- A fixed journal on a robot's elbow axis; the crank of a levelling linkage swings on it.
- Datum: the mounting face, at the bottom of a Ø88 recess in the upper arm. Heights count outward from it.
- Six M10 screws on Ø66 pass through this part and the arm into the elbow's reducer.
- The crank's hub begins at 26 mm, with a lip seal for a 35 mm shaft just inside it.
- Two taper bearings, 30 × 55 × 17, stand at 36 to 53 and 61 to 78, each followed by an 8 mm spacer. A self-locking M30 × 1.5 nut, 7 wide, seats at 86.
- The hub's cover leaves room up to 97.
- Load: up to 7.7 kN across the shaft, acting at height 20, in slow swings; nearly three times that in a rare crash.
- Greased inside the hub. 400 needed each year.

The load acts at height 20 but reaches the shaft through bearings further out, so the Ø30 seat bends. Taken at the first bearing's outer end, that is at most 7.7 kN × 33 mm / 2,650 mm³ = 96 MPa. 42CrMo4 carries this, and three times as much in a crash, and takes a hardened track for the seal.

Everything is round about one axis, so the shaft is turned, drilled and then ground on its fits.

A flange Ø88 × 10 centres in the arm's recess. Its six Ø11 holes let the reducer's own screws hold the shaft, and the steel spreads their heads' load. A 2 mm bevel eases the corner between flange and shaft. The Ø35 length carries the seal and ends at 36 in a shoulder for the first bearing. The Ø30 length runs on to 95, 9 mm past the nut's seat. The thread is cut 5 mm further in, to 81, so that it runs out under the outer spacer and lets the nut seat.

The model, in build123d:

```python
"""Stub shaft. Its mounting face lies at z = 100, and z runs outward."""

from math import cos, hypot, radians, sin, tan
from typing import NamedTuple
from build123d import *

FIT = 0.03  # taken off a spigot or pin that slides into a bore
LEAD_IN = 0.8
PITCH = {3: 0.5, 4: 0.7, 5: 0.8, 6: 1, 8: 1.25, 10: 1.5, 12: 1.75, 20: 2.5}
CLEARANCE = {3: 3.4, 4: 4.5, 5: 5.5, 6: 6.6, 8: 9, 10: 11, 12: 13.5}
DRILL_POINT, JIG_POINT = 140, 118  # point angles of drills for blind holes; this part has none


class Holes(NamedTuple):
    """Like holes that enter one face. The plane's z points out of the metal; depth is that of the thread or the full diameter."""

    plane: Plane
    points: list
    d: float
    depth: float
    kind: str = "plain"  # plain, tap or ream
    through: bool = False
    counterbore: tuple = None  # diameter, depth
    fine: float = None  # pitch of a fine thread
    passage: float = None  # depth of a grease way that goes on behind the thread

    @property
    def pitch(self):
        return self.fine or PITCH[self.d]

    @property
    def drill(self):
        return round(self.d - {"plain": 0, "ream": 0.2}[self.kind] if self.kind != "tap" else self.d - self.pitch, 2)

    @property
    def drilled(self):
        return self.passage or self.depth + (0 if self.through or self.kind == "plain" else 3 * self.pitch if self.kind == "tap" else 1.5)

    @property
    def from_behind(self):
        """The same through holes, entered from the other face."""
        return self._replace(plane=Plane(self.plane.offset(-self.depth).origin, x_dir=self.plane.x_dir, z_dir=-self.plane.z_dir), points=flipped(self.points))


class Cycloidal(NamedTuple):
    flange_d: float
    case_d: float
    flange_from: float  # all lengths from the output face
    flange_to: float
    case_to: float
    pcd: float
    bolt: int
    output_d: float
    output_pcd: float
    output_bolt: int
    output_count: int
    thread: float
    pilot: float
    dowel: tuple  # diameter, angle
    face_rings: tuple  # bores of the O-rings that the output face takes, inside and outside the bolts
    crank_r: float
    crank_d: float
    pinion_d: float
    hub_d: float


ELBOW_REDUCER = Cycloidal(145, 124, 18, 38, 52, 135, 6, 96, 66, 10, 6, 14.5, 36, (6, 60), (44,), 27, 10, 18, 30)
HUB_SEAL = (35, 52)
CRANK_BEARING = (30, 55, 17)
STUB_Y = 100
CRANK_BEARING_Y = 136
CRANK_SPACER = 8


def polar(r, angle, x=0, y=0):
    return x + r * cos(radians(angle)), y + r * sin(radians(angle))


def circle_of(pcd, count, start=0, x=0, y=0):
    return [polar(pcd / 2, start + 360 * k / count, x, y) for k in range(count)]


def top(z):
    return Plane.XY.offset(z)


def outline(*points):
    """A closed outline; a third number rounds that corner."""
    turn = sum(a[0] * b[1] - a[1] * b[0] for a, b in zip(points, points[1:] + points[:1]))
    with BuildSketch() as sketch:
        Polygon(*[p[:2] for p in (points if turn > 0 else points[::-1])], align=None)
        for x, y, radius in [p for p in points if len(p) == 3]:
            fillet(sketch.vertices().sort_by_distance((x, y, 0))[0], radius)
    return sketch.sketch


def section(*points):
    """Half the section of a round piece, as (radius, z)."""
    return Plane.XZ * outline(*points)


def profile(*points):
    """The half section of a turned piece, as (radius, z); a third number chamfers that corner."""
    result = []
    for before, (r, z, *size), after in zip(points[-1:] + points, points, points[1:] + points[:1]):
        for other in (before, after) if size else ():
            share = size[0] / hypot(other[0] - r, other[1] - z)
            result.append((r + (other[0] - r) * share, z + (other[1] - z) * share))
        result += [] if size else [(r, z)]
    return result


def drilled(*patterns):
    """The metal that these holes take away."""
    cutters = []
    for holes in patterns:
        r, core = holes.d / 2, holes.drill / 2
        steps = [(holes.counterbore[0] / 2, 3), (holes.counterbore[0] / 2, -holes.counterbore[1]), (r, -holes.counterbore[1])] if holes.counterbore else [(r, 3)]
        if holes.through:
            steps += [(r, -holes.depth - 1), (0, -holes.depth - 1)]
        else:
            steps += [(r, -holes.depth)] + [(core, -holes.depth), (core, -holes.drilled)] * (holes.kind != "plain") + [(0, -holes.drilled - core / tan(radians((JIG_POINT if holes.passage else DRILL_POINT) / 2)))]
        with BuildPart() as cutter:
            revolve(section((0, 3), *steps), Axis.Z)
        cutters += [holes.plane.location * Pos(*point) * cutter.part for point in holes.points]
    return cutters


def output_points(unit, x=0):
    return circle_of(unit.output_pcd, unit.output_count, 180 / unit.output_count, x)


def flipped(points):
    return [(x, -y) for x, y in points]


ELBOW_RECESS = 88
STUB_FLANGE = 10
STUB_ROOT = 2
STUB_D = CRANK_BEARING[0] - 0.02
CRANK_SHIM_Y = CRANK_BEARING_Y + 2 * CRANK_BEARING[2] + CRANK_SPACER
STUB_NUT_Y = CRANK_SHIM_Y + CRANK_SPACER
STUB_END = STUB_NUT_Y + 9
STUB_SHAFT = profile((0, STUB_Y), ((ELBOW_RECESS - FIT) / 2, STUB_Y, LEAD_IN), ((ELBOW_RECESS - FIT) / 2, STUB_Y + STUB_FLANGE, 0.5), (HUB_SEAL[0] / 2, STUB_Y + STUB_FLANGE, STUB_ROOT), (HUB_SEAL[0] / 2, CRANK_BEARING_Y, LEAD_IN),
                     (STUB_D / 2, CRANK_BEARING_Y), (STUB_D / 2, STUB_END, 1), (0, STUB_END))
STUB_HOLES = Holes(top(STUB_Y + STUB_FLANGE), output_points(ELBOW_REDUCER), CLEARANCE[10], STUB_FLANGE, through=True)

with BuildPart() as shaft:
    revolve(section(*STUB_SHAFT), Axis.Z)
    add(drilled(STUB_HOLES), mode=Mode.SUBTRACT)

result = shaft.part
```
